In a scissor lift for 1,000 kg, two links cross and turn on each other at their middles. This part is that joint.

1. The inner link carries a steel boss with a 25 mm bore, 40 long, starting at the link's outer face (the datum). The bore has a 0.5 chamfer there.
2. A 1.5 mm thrust washer with a 32 bore lies on that face.
3. The outer link is 15 thick and lies 2 to 17 from the datum. It has a dry plain bush, 30 bore and 15 long.
4. The links turn by 33 degrees against each other in each lift, 125,000 lifts and lowerings in all.
5. The outer link pushes sideways at its middle, with up to 25 kN when the load stands to one side.
6. The outer link must not slide off.
7. A chassis rib stands 38.5 from the datum.
8. The joint is made on the bench and stays together for life.

Volume: 800 a year.

The load hangs on one side only, so the pin is a cantilever and its root must be tight. I press it into the long boss: a 25.04 seat in the 25 bore, 40 long, up to a shoulder that lands on the link's face. The shoulder sets the play without measuring. The journal is 17.2 long for 16.5 of link and washer, which leaves 0.7.

The journal is ground to 29.95 for the dry bush, whose pressure is at most 25,000 / (30 × 15) = 56 MPa. A head, 38 × 3, keeps the link on and takes little of the room before the rib.

The weakest section is the 25 mm seat at the boss's mouth, 9.5 from the link's middle: 25,000 × 9.5 / 1,534 = 155 MPa. The corner between seat and shoulder lies right at this section. No wheel grinds it sharp, and a crack would start in a sharp one, so it has a radius of 0.4, which clears the 0.5 chamfer at the boss's mouth. The stress in it is about 2.4 × 155 = 370 MPa. Heat-treated 42CrMo4 yields at 750 MPa, but repeated lifts are a matter of fatigue: the stress comes and goes, 185 MPa to either side of a mean of 185. The ground steel bears about 400 MPa to either side of zero, and breaks at 1,000. So 185 / 400 + 185 / 1,000 = 0.65, which leaves a reserve of 1.5. The surface is hard enough for the bush. The pin is turned tip first, then the head is faced, and seat, shoulder and journal are ground.

The model, in FreeCAD:

```python
"""Centre pin. Free in the outer link's bush, and pressed into the inner link's boss up to its shoulder, on the bench.
z = 0 is the underside of the head, and z runs toward the tip; the datum, the inner link's outer face, lies at z = 17.2."""

import FreeCAD as App
import Part
from FreeCAD import Vector

CENTRE_D = 30
CENTRE_SEAT_D = 25
CENTRE_HEAD = (38, 3)
ARM_BOSS = (45, 40)
INNER_X = 72
OUTER_X = 89
PIN_PLAY = 0.2
PIN_TIGHT = 0.04
LEAD_IN = 0.5
SEAT_CORNER_R = 0.4  # between seat and shoulder; it clears the chamfer at the boss's mouth


def turned(*profile):
    """A revolve of (radius, z) corners about z."""
    points = [Vector(x, 0, z) for x, z in profile]
    face = Part.Face(Part.makePolygon(points + points[:1]))
    return face.revolve(Vector(0, 0, 0), Vector(0, 0, 1), 360)


CENTRE_GRIP = OUTER_X - INNER_X + PIN_PLAY

r, seat, (head_d, head_t), tip = CENTRE_D / 2 - 0.025, (CENTRE_SEAT_D + PIN_TIGHT) / 2, CENTRE_HEAD, CENTRE_GRIP + ARM_BOSS[1]
pin = turned((0, -head_t), (head_d / 2 - LEAD_IN, -head_t), (head_d / 2, LEAD_IN - head_t), (head_d / 2, 0), (r, 0), (r, CENTRE_GRIP - LEAD_IN), (r - LEAD_IN, CENTRE_GRIP),
             (seat, CENTRE_GRIP), (seat, tip - 1), (seat - 1, tip), (0, tip))
pin = pin.makeFillet(SEAT_CORNER_R, [e for e in pin.Edges if isinstance(e.Curve, Part.Circle)
                                     and abs(e.Curve.Center.z - CENTRE_GRIP) < 0.01 and e.Curve.Radius < seat + 0.01])

result = pin
Part.show(result)
```
